- Hinge pin of a gripper jaw. It must turn with the jaw and come out again for service, from the front only.
- Distances count from the housing's mid-plane; the housing faces are at 30 mm front and rear. A mounting plate may lie flat on the rear face. In front it may stand out 1 mm.
- Jaw: 35.9 mm wide, bore 14 mm. An M8 thread, at mid-width, runs into the bore from an outer face 13 mm from the axis; nothing may stand out of that face.
- Two lined bushes, bore 14 mm, from 18 to 28 mm on either side.
- Load: 8.2 kN across the pin at 8 bar, with the jaws parallel and one alone on the part, plus 35 N m of side moment.
- Swing: 93 degrees, 5 to 90 °C.
- 1,200 a year.

Lined bushes want a hard, smooth shaft, so I start from hardened shafting and grind it to 13.96 mm. Its soft core can still be tapped.

The jaw hands its load to bushes centred about 5 mm outside its sides. With half of 8.2 kN and the side moment added, that is about 22 N m. On the section hollowed by the front thread it gives roughly 90 MPa, so 14 mm is ample.

The pin is 59.5 mm long: it ends 1 mm inside the rear face, and stands 0.5 mm proud in front, where its chamfer shows. The jaw floats 0.05 mm each way between the bushes and takes the pin along, so an end flush at the rear could come out by up to 0.1 mm and rub on the mounting plate. The 8 mm set screw can also land 1 mm off the middle of its 10 mm flat, so the fitter sets the pin by its 0.5 mm in front before tightening the screw. With the float it then stands out 0.6 mm at most, within the 1 mm allowed, and at the rear 0.9 mm is left for errors of length and setting. The rear bush ends at 28 mm, so the pin still fills it. An M8 thread, 14 mm deep in the front end, takes a puller.

To lock it to the jaw, a flat 10 mm long is milled 5 mm from the axis. An M8 x 8 set screw pressed on it ends flush with the jaw's outer face. The screw has to resist only the friction of the bushes and keep the pin from sliding out.

The model, in FreeCAD:

```python
"""Pivot. Its front end, with the thread for a puller, points to +z; the set screw's flat to +x."""

import FreeCAD as App
import Part
from FreeCAD import Vector

M8 = 8
PITCH = {M8: 1.25}
TAP_DRILL = {M8: 6.8}
TAP_ROOM = 3  # pitches of drilled hole under a blind thread
LEAD = 0.5  # lead-in chamfer
BREAK = 0.3  # edge break
DEPTH = 60
PIVOT_D = 14
PIVOT_PROUD = 0.5  # a pivot's chamfer stands out of the front
PIVOT_SUNK = 1  # its rear end stays clear of a mounting plate as the jaw floats
JAW_OUTER = 13
SET_SCREW_L, PIVOT_FLAT_W, PIVOT_PLAY, PULL_THREAD = 8, 10, 0.04, 14
PIVOT_FLAT = JAW_OUTER - SET_SCREW_L  # the set screw has 4.5 turns in the jaw's wall, and carries only the bushes' friction


def hole(p, d, depth, lead=0):
    """A hole with a chamfered mouth, down from p."""
    tool = Part.makeCylinder(d / 2, depth, p - Vector(0, 0, depth))
    if lead:
        tool = tool.fuse(Part.makeCone(d / 2, d / 2 + lead, lead, p - Vector(0, 0, lead)))
    return tool


def tapped_hole(p, size, depth, lead=LEAD):
    """A blind thread with the tap drill's hole under it."""
    thread = hole(p, size, depth, lead)
    return thread.fuse(hole(p, TAP_DRILL[size], depth + TAP_ROOM * PITCH[size]))


part = Part.makeCylinder(
    (PIVOT_D - PIVOT_PLAY) / 2,
    DEPTH + PIVOT_PROUD - PIVOT_SUNK,
    Vector(0, 0, PIVOT_SUNK - DEPTH / 2),
)
part = part.makeChamfer(LEAD, [e for e in part.Edges if isinstance(e.Curve, Part.Circle)])
part = part.cut(tapped_hole(Vector(0, 0, DEPTH / 2 + PIVOT_PROUD), M8, PULL_THREAD, BREAK))
part = part.cut(
    Part.makeBox(PIVOT_D, PIVOT_D, PIVOT_FLAT_W, Vector(PIVOT_FLAT, -PIVOT_D / 2, -PIVOT_FLAT_W / 2))
)

result = part.removeSplitter()
Part.show(result)
```
